On a fixed 12 mm axle, a belt roller has to stay midway between two walls. Between each wall and the nearest bearing there is a 23 mm gap, and this part fills it. It may touch only the bearing's inner ring, whose shoulder is 17.1 mm across, because the outer ring turns. It carries no belt load, just the light side push of a wandering belt, and must never keep the walls from seating on the axle's ends. The place is dry and indoors, and 1,600 are needed a year.

With 1,600 a year and hardly any load, the part should drop off a lathe quickly. A plain sleeve of free-cutting steel does that; it is faced to length in a second set-up and blackened.

The length is 22.9 mm, 0.1 mm less than the gap. A sleeve that was too long would hold the wall off the axle's end, while this one leaves a tenth of play beside the bearing, which the belt doesn't notice.

The outside is 16 mm, so the end face stays within the inner ring's 17.1 mm shoulder. The bore is 12.1 mm and slides over the axle by hand. That leaves a wall of almost 2 mm. Both ends are chamfered 0.4 mm inside and out, so either end can go first.

The part in build123d (millimetres):

```python
"""Idler spacer."""

from build123d import *

EDGE = 0.4  # broken edges
PLATE = 10  # thickness of each wall
HEAD_W = 96
IDLER_W = 30
SPACER_D, SPACER_BORE, SPACER_FLOAT = 16, 12.1, 0.1
SPACER_L = (HEAD_W - 2 * PLATE - IDLER_W) / 2 - SPACER_FLOAT
ON_FLOOR = (Align.CENTER, Align.CENTER, Align.MIN)

with BuildPart() as spacer:
    Cylinder(SPACER_D / 2, SPACER_L, align=ON_FLOOR)
    Hole(SPACER_BORE / 2, SPACER_L)
    chamfer(spacer.edges().filter_by(GeomType.CIRCLE), EDGE)

result = spacer.part
```
